A 40 g toy drone, built from blocks, sits on two upright pegs of a launcher. Design its left wing. The datum is on the drone's centreline, at the height of the body's holes and level with the pegs; the tail is behind.

- Body: its flank is 3.9 mm from the centreline. Two 4.8 mm pins, 8 and 24 mm behind the datum, reach out to 12 mm.
- Peg: cross-shaped, 4.7 mm across, 16 mm out, its tip 3.9 mm above the datum. The block under it ends 4.1 mm below.
- This wing alone holds the drone down and must let go at about 10 N; the other only guides.
- Gun pod: its face is 28 mm behind the datum, with two forward-pointing pins 8 mm up, 36 and 44 mm out. Two 7.4 mm barrels run forward at datum height, below those pins.
- Tip at most 98 mm out. Light. 50,000 a year.

To stay light, the wing is a 1.2 mm ABS skin, open underneath and reaching 89 mm out. Its lower edge rises outwards.

A root rail takes the body's pins. It has three holes, 8 mm apart; the middle one is spare. A second rail under the skin takes the pod's pins; its underside, 4.3 mm above the datum, clears the barrels by 0.6 mm.

The peg's socket does the holding. It is 4.825 mm wide at its mouth and tapers by the mould's draft to 4.67 mm where the peg's full width ends, so it is 0.03 mm tight there and free below. The drone therefore drops on easily, grips in the last stretch and comes free after a short pull. The 10 N needs testing, since hundredths decide it.

The socket is a tube with walls of about 1.5 mm, hanging from a 1.6 mm floor. A web ties it to the root rail and the skin, so that the pull does not bend the floor alone. The mould parts along the sloping edge, with slides for the pin holes.

The part in CadQuery (millimetres):

```python
"""Left wing. Its socket's taper grips the peg's tip, 0.03 tight, and lets go at about 10 N."""

import math
import cadquery as cq

PITCH = 8
WIDE = 7.4
HIGH = 7.8
BORE, CBORE, CDEEP = 4.9, 6.1, 0.8  # pin hole and its counterbores
AXLE = 4.7
CATCH = 3  # from a rail's middle to the inner face that a pin's lip catches on
DRAFT = 0.6
SLOPE = math.tan(math.radians(DRAFT))
SKIN_FILLET = 0.7
WING = [(4.1, -2, 28, 12.3), (20, -4.5, 28, 12.3), (48, 2.5, 28, 12.3), (84, 10.5, 23, 12.3), (89, 13, 21, 11.8)]
WING_EDGE = (3.5, 0.06)
WING_SKIN = 1.2
SCOOP_FLOOR = 5.8  # 1.6 above the lower edge
X, Y, Z = cq.Vector(1, 0, 0), cq.Vector(0, 1, 0), cq.Vector(0, 0, 1)


def at(point, axis=Z):
    """The place whose Z is axis."""
    return cq.Plane(origin=point, xDir=Y if abs(axis.x) > 0.9 else X, normal=axis).location


def turned(*outline):
    """A solid of revolution about Z from (radius, z) corners."""
    return cq.Workplane("XZ").polyline(outline).close().revolve(360, (0, 0, 0), (0, 1, 0))


def post(d, start, end):
    """A round post or hole along Z that is d across at start and has draft toward end."""
    return turned((0, start), (d / 2, start), (d / 2 - abs(end - start) * SLOPE, end), (0, end))


def flared(outline, height):
    """A block that hangs from the outline's plane, has the outline's size at its foot and widens upward."""
    return outline.offset2D(height * SLOPE, "intersection").extrude(-height, taper=DRAFT)


def mouth(start, end):
    """Corners of a pin hole from its narrowest place to the rim of its counterbore."""
    step = end - CDEEP
    return [(BORE / 2, start), (BORE / 2 + (step - start) * SLOPE, step), (CBORE / 2, step), (CBORE / 2 + SLOPE, end + 0.2)]


def side_bore(start=-CATCH - 0.2):
    """A pin hole that one core pin forms from +Z."""
    half = mouth(start, HIGH / 2)
    return turned((0, start), *half, (0, half[-1][1]))


def bores(holes):
    return [cq.Workplane(obj=side_bore().val().moved(at(centre, way))) for centre, way in holes]


def below_edge(edge):
    """All that lies under a wing's lower edge."""
    plane = cq.Plane(origin=(0, 4, edge[0]), xDir=X, normal=Z - Y * edge[1])
    return cq.Workplane(plane).moveTo(0, 50).rect(200, 200).extrude(-50)


def aerofoil(stations, edge, inset=0):
    """The solid under a wing's skin: a curved nose, a flat crown and a short rear wall."""
    sections = []
    for y, lead, trail, top in stations:
        low = edge[0] + (y - 4) * edge[1]
        y, lead, trail, top = min(y, stations[-1][0] - inset), lead + 1.6 * inset, trail - inset, top - inset
        crown, bevel = lead + 0.55 * (trail - lead), min(1, (top - low) / 2)
        corners = [
            cq.Vector(x, y, z)
            for x, z in [(crown, top), (trail - bevel, top), (trail - 0.1, top - bevel), (trail, low - 0.5), (lead - 0.2, low - 0.5)]
        ]
        nose = cq.Edge.makeSpline([corners[-1], corners[0]], [cq.Vector(0.5, 0, (top - low) / 9), X])
        sections.append(cq.Wire.assembleEdges([nose, *[cq.Edge.makeLine(a, b) for a, b in zip(corners, corners[1:])]]))
    return cq.Workplane(obj=cq.Solid.makeLoft(sections, True))


def arch(first, last, r, start, length):
    """A round-topped block along Y that stands over the holes from x = first to last."""
    block = (
        cq.Workplane("XY", origin=((first + last) / 2, start + length / 2, -4))
        .rect(last - first + 2 * r + 0.1, length)
        .extrude(4 + r, taper=DRAFT)
    )
    diagonal = r * math.sqrt(0.5)
    outline = (
        cq.Workplane("XZ")
        .moveTo(first - r - 0.5, -4)
        .lineTo(last + r + 0.5, -4)
        .lineTo(last + r + 0.5, 0)
        .lineTo(last + r, 0)
        .threePointArc((last + diagonal, diagonal), (last, r))
    )
    if last > first:
        outline = outline.lineTo(first, r)
    outline = outline.threePointArc((first - diagonal, diagonal), (first - r, 0)).lineTo(first - r - 0.5, 0).close()
    return block.intersect(outline.extrude(-30))


def fairing(stations, edge, holes):
    """A shell that is open below, on a root rail with pin holes along Y."""
    first, last = holes[0][0][0], holes[-1][0][0]
    middle, length = (first + last) / 2, last - first + 7.6
    below = below_edge(edge)
    shell = aerofoil(stations, edge).cut(aerofoil(stations, edge, WING_SKIN)).cut(below)
    rail = flared(cq.Workplane("XY", origin=(middle, 8.9, 20 - WIDE / 2)).rect(length, 9), 20)
    foot = cq.Workplane("XY", origin=(middle, 8.9, -WIDE / 2)).rect(length, 9).extrude(HIGH, taper=DRAFT)
    shell = (
        shell.union(rail.intersect(aerofoil(stations, edge, 0.3)).cut(below))
        .union(rail.intersect(below))
        .union(foot.intersect(arch(first, last, HIGH / 2, 0, 2 * PITCH)))
    )
    for centre, _ in holes:
        shell = shell.cut(arch(centre[0], centre[0], 2.9, PITCH + CATCH, 1.2))  # room for the pins' lips
    for bore in bores(holes):
        shell = shell.cut(bore)
    return shell


WING_ROOT = [((x, PITCH, 0), -Y) for x in (8, 16, 24)]
WING_PODS = [((24, y, PITCH), X) for y in (36, 44)]


def root_pocket():
    return (
        cq.Workplane("XZ", origin=(0, 4, 0))
        .polyline([(6, 4.2), (26.2, 4.2), (26.2, 10.6), (13, 10.6), (6, 8)])
        .close()
        .extrude(-7.8, taper=DRAFT)
        .edges("not <Y")
        .fillet(SKIN_FILLET)
    )


def wing_half(seat):
    """A right wing, whose socket for the launcher's peg is seat across at its mouth."""
    peg = (0, 2 * PITCH, 0)
    below = below_edge(WING_EDGE)
    inside = aerofoil(WING, WING_EDGE, 0.3)
    wing = fairing(WING, WING_EDGE, WING_ROOT).cut(root_pocket())
    wing = wing.union(post(9.8, 13, 3).translate(peg).intersect(inside).cut(below))  # scoop over the launcher's peg
    wing = wing.union(post(7.9, 5, -HIGH / 2).translate(peg).intersect(below))  # the socket hangs from the scoop's floor
    # and a web ties it to the root rail and the skin
    web = flared(
        cq.Workplane("XY", origin=(0, 0, 0.2 - WIDE / 2 + 2 * PITCH))
        .polyline([(1.6, 13.3), (4.6, 12.5), (5.8, 13.2), (3.2, 15)])
        .close(),
        2 * PITCH,
    )
    wing = wing.union(web.intersect(inside)).union(web.intersect(below))
    wing = wing.cut(post(7.6, 14, SCOOP_FLOOR).translate(peg))
    wing = wing.cut(post(seat, -4, SCOOP_FLOOR + 1).translate(peg))
    # rail for the gun pod
    wing = wing.union(flared(cq.Workplane("XY", origin=(24.4, 40, 4.3 + 7.1)).rect(6.6, 15.4), 7.1))
    for bore in bores(WING_PODS):
        wing = wing.cut(bore)
    return wing


result = wing_half(AXLE + 0.125).mirror("XZ")
```
